Four of these hold a small upper deck 20 mm above the main deck of a robot car. An M2.5 screw, 10 mm long, comes through each 4 mm deck into the post's end, so 6 mm of it enters. The post stands across a slot up to 3.24 mm wide, on a flat land 6.6 mm wide between shallow pockets. The load is light, at most 5 N of electronics, but pupils take the deck off and put it back many times, and need to hold the post while they turn the screw. Yearly need: 40,000.

Repeated screwing asks for metal threads, and the builder needs something to grip. Hexagon brass bar gives both: it cuts freely, and its flats are there before machining starts. Each post is sawn off, then faced, drilled and tapped from both ends.

I take 4.5 mm across flats. That bridges the slot with 0.6 mm of bearing on each side, stays on the 6.6 mm land and leaves 1 mm of wall outside an M2.5 thread. The tapping drill, 2.05 mm, goes right through. The thread is 7 mm deep at each end, so a screw that enters 6 mm never reaches its end. The hexagon's corners are chamfered at both faces.

The model, in build123d:

```python
"""Post."""

from math import cos, radians
from build123d import *

POST_AF, POST_L, POST_CHAMFER = 4.5, 20, 0.2
POST_THREAD = 2.5
POST_TAP_DRILL = 2.05
POST_THREAD_L = 7
LOW = (Align.CENTER, Align.CENTER, Align.MIN)


def section(*points):
    """A closed outline of (radius, z) points, to be revolved about z."""
    with BuildSketch(Plane.XZ) as outline:
        with BuildLine():
            Polyline(*points, close=True)
        make_face()
    return outline.sketch


corner = POST_AF / 2 / cos(radians(30))
with BuildPart() as post:
    with BuildSketch():
        RegularPolygon(POST_AF / 2, 6, major_radius=False)
    extrude(amount=POST_L)
    edge, past = corner - POST_CHAMFER, 2 * POST_CHAMFER
    revolve(section((0, 0), (edge, 0), (edge + past, past), (edge + past, POST_L - past), (edge, POST_L), (0, POST_L)), Axis.Z, mode=Mode.INTERSECT)
    Cylinder(POST_TAP_DRILL / 2, POST_L, align=LOW, mode=Mode.SUBTRACT)  # drilled through
    with Locations((0, 0, 0), (0, 0, POST_L - POST_THREAD_L)):
        Cylinder(POST_THREAD / 2, POST_THREAD_L, align=LOW, mode=Mode.SUBTRACT)

result = post.part
```
